The rotor of a pump motor turns in heating water. Its steel core and copper cage would corrode there, so they need a watertight jacket. This part covers the front end and the barrel; a disc closes the back. Lengths run from the cage's front face.

- Core: 43.48 mm across and 40 mm long, from 2.5 mm. Its first 2 mm are 43.36 mm across.
- Cage rings: one on each end of the core, 41 mm across and 2.5 mm thick.
- Sleeve: stainless steel, 15.04 mm across, passing out through the front.
- Closing disc: stainless steel, 43.4 mm across, from 45 to 45.5 mm.
- Around it: a fixed can, 45 mm inside, with water between. Whatever the jacket adds to the magnetic gap weakens the motor.
- Pressure: up to 10 bar outside and none inside, at 2 to 110 °C.
- Ten seasons without a leak.
- 100,000 a year.

Every joint is a place to leak, so front and barrel are one deep-drawn cup without a seam. Stainless 304 draws well, resists the water and can be welded to sleeve and disc.

It is not magnetic, so its thickness counts as gap. At 0.4 mm it is strong enough, because the core backs most of the barrel and a cage ring the front.

The cup is 43.4 mm inside, 0.08 mm less than the core, so it lies tight on the steel. Outside it leaves about 0.4 mm of water a side to the can.

The corner has an inner radius of 1.2 mm, which a drawing punch needs. It starts at 41 mm diameter, where the cage ring ends, so copper backs the flat front.

The front hole is 15.1 mm, just 0.03 mm a side round the sleeve, close enough for a weld without filler. The barrel ends flush with the disc for the other weld.

The model, in CadQuery:

```python
"""Rotor cladding.

z runs toward the back from the middle of the front's sheet, 0.2 mm ahead of the cage's front face.
"""

import cadquery as cq

CORE_L = 40
ROTOR_D = 43.4
END_RING = 2.5
CLAD_T, COVER_T, CLAD_HOLE = 0.4, 0.5, 15.1
CLAD_R, CLAD_DEPTH = (ROTOR_D + CLAD_T) / 2, CORE_L + 2 * END_RING + COVER_T + CLAD_T / 2
CLAD_BEND = 1.4  # bend radius at mid-thickness


def cup(half):
    """A solid cup, offset outwards by half from the middle of the sheet."""
    return (
        cq.Workplane("XY", origin=(0, 0, -half))
        .circle(CLAD_R + half)
        .extrude(CLAD_DEPTH + half)
        .faces("<Z")
        .edges()
        .fillet(CLAD_BEND + half)
    )


result = (
    cup(CLAD_T / 2)
    .cut(cup(-CLAD_T / 2))
    .faces("<Z")
    .workplane(origin=(0, 0, 0))
    .hole(CLAD_HOLE)
)
```
